A flap over four keys and a red five-digit display on a narrow drive. It keeps stray fingers off the keys, yet the digits must stay readable. The datum is the hinge line.

- Case front: 9.2 mm ahead of the hinge line. The recess for the flap runs from 29.2 mm below the line to the case top, 3.2 mm above it, and is 49 mm wide and 4 mm deep. Near its foot two rests, 7.1 mm ahead of the line, stop the shut flap. A dimple for a fingernail lies at the flap's lower edge, 9 mm left of the middle seen from the front.
- In each side of the case a pocket 2.2 mm deep leaves room for the flap to turn. Its end, 3.75 mm behind the line, stops the open flap.
- Key tops: 6.0 mm ahead of the line.
- Hinge: two knurled steel pins, Ø2 × 4, one in each side of the case, which must turn with the flap. Their bores in the case are Ø2.2.
- In each side a springy nose, radius 0.7, is centred 3.45 mm from the line, 59° below horizontal towards the rear.
- Travel 0 to 101°, staying put at both ends, moved with one finger.
- Indoor cabinet, 4,000 a year.

Readable digits call for a transparent plastic, and a flap that gets knocked calls for a tough one: smoked polycarbonate, injection moulded.

The front skin is 2.6 mm thick at the hinge and thins to about 2 mm at the foot, because the mould draws along the height. Its inner face stays about 1 mm ahead of the keys. Shallow side flanges stiffen it.

At each side a cheek 2 mm thick reaches back to the hinge line and ends in a 3.1 mm radius. Two notches in that edge, 101° apart, meet the spring nose when the lid is shut and when it is open. Their sloping flanks let a finger push the nose out again, so no separate catch is needed.

The pin holes are 1.98 mm. That is only 0.02 mm under the pins, less than the scatter of a moulded hole, so it is the knurl that grips the lid, and its ridges must stand above the 2 mm by more than that scatter; in the case's 2.2 mm bores the pins turn freely. Slides in the mould form the lid's holes. A curved cut in the lower edge, about 12 mm wide and 2.5 mm high, gives a fingernail its hold.

The part in build123d (millimetres):

```python
"""Lid, shut. Its origin is the middle of its hinge line; x points to the rear, y up, and z to the right seen from the front."""

import math
from types import SimpleNamespace
from build123d import *

WALL = 2
KEYS = 4
SHORT = SimpleNamespace(digits=12, top=23, socket=19.7, depth=12, hole=2.4, holes=[(-15.5, 19.8), (15.5, 19.8)], lamps=[])
C = SimpleNamespace(name="C", origin=(-170.5, 3, 0), way=1, height=164, side=45.5, fins=10.5, board_y=5, resistor_y=143, strip=None, plugs={6: 30.5, 4: 92}, ports={44: 54, 15: 103}, port_x=4.2, pocket=3,
                    bus=10, panel=SHORT, keys=(138.5, 21), lead=(24.5, 115), caps=("white",) * KEYS)
CASE_FOOT = -3.5
LID_FOOT = 132
LID_PIVOT = (9.2, 160.8)
LID_PIN = 2
LID_OPEN = 101
LID_FLANGE = 3.7
NAIL_Z = 12
CHEEK_R = C.height - LID_PIVOT[1] - 0.1
NOSE_R, NOTCH_DEPTH, NOSE_ANGLE = 0.7, 0.35, -59  # the case's spring nose, and the cheek's notches that it meets when the lid is shut and open


def outline(*points, plane=Plane.XY):
    """A closed polygon; a third number rounds that corner."""
    area = sum(a[0] * b[1] - b[0] * a[1] for a, b in zip(points, points[1:] + points[:1]))
    with BuildSketch(plane) as sketch:
        Polygon(*[p[:2] for p in (points if area > 0 else points[::-1])], align=None)
        for radius in sorted({p[2] for p in points if len(p) > 2}):
            fillet([v for v in sketch.vertices() if any(p[2:] == (radius,) and math.dist(p[:2], (v.X, v.Y)) < 1e-5 for p in points)], radius)
    return sketch.sketch


def section(*points):
    """An outline in x and z: half of a turned shape as (radius, z), or a profile that runs along y."""
    return outline(*points, plane=Plane.XZ)


def patch(u0, u1, v0, v1, plane=Plane.XY, radius=0):
    """A rectangle between limits."""
    return outline(*[(u, v, radius) if radius else (u, v) for u, v in ((u0, v0), (u1, v0), (u1, v1), (u0, v1))], plane=plane)


front, foot, top, half = -LID_PIVOT[0], LID_FOOT - LID_PIVOT[1], C.height - LID_PIVOT[1], (C.side - CASE_FOOT) / 2
channel = section((front - 0.3, -half), (front + LID_FLANGE, -half), (front + LID_FLANGE, WALL - half), (front + 2.3, WALL - half),
                  (front + 2.3, half - WALL), (front + LID_FLANGE, half - WALL), (front + LID_FLANGE, half), (front - 0.3, half))
with BuildPart() as lid:
    extrude(channel, amount=-foot, taper=0.55)
    extrude(channel, amount=-top, taper=0.55)
    for way in (-1, 1):
        with BuildSketch(Plane.XY.offset(way * half)):
            Circle(CHEEK_R)
            add(patch(front + 1, 0, -CHEEK_R, CHEEK_R))
            with PolarLocations(CHEEK_R - NOTCH_DEPTH + NOSE_R, 2, NOSE_ANGLE, LID_OPEN, endpoint=True):
                RegularPolygon(NOSE_R, 6, major_radius=False, mode=Mode.SUBTRACT)  # notches with flanks of 30 degrees
        extrude(amount=-way * WALL)
    Cylinder(LID_PIN / 2 - 0.01, 2 * half, mode=Mode.SUBTRACT)
    with Locations(Plane.YZ.offset(front)), Locations((foot - 5.5, NAIL_Z - CASE_FOOT - half)):
        Cylinder(8, 6, mode=Mode.SUBTRACT)  # for a finger nail

result = lid.part
```
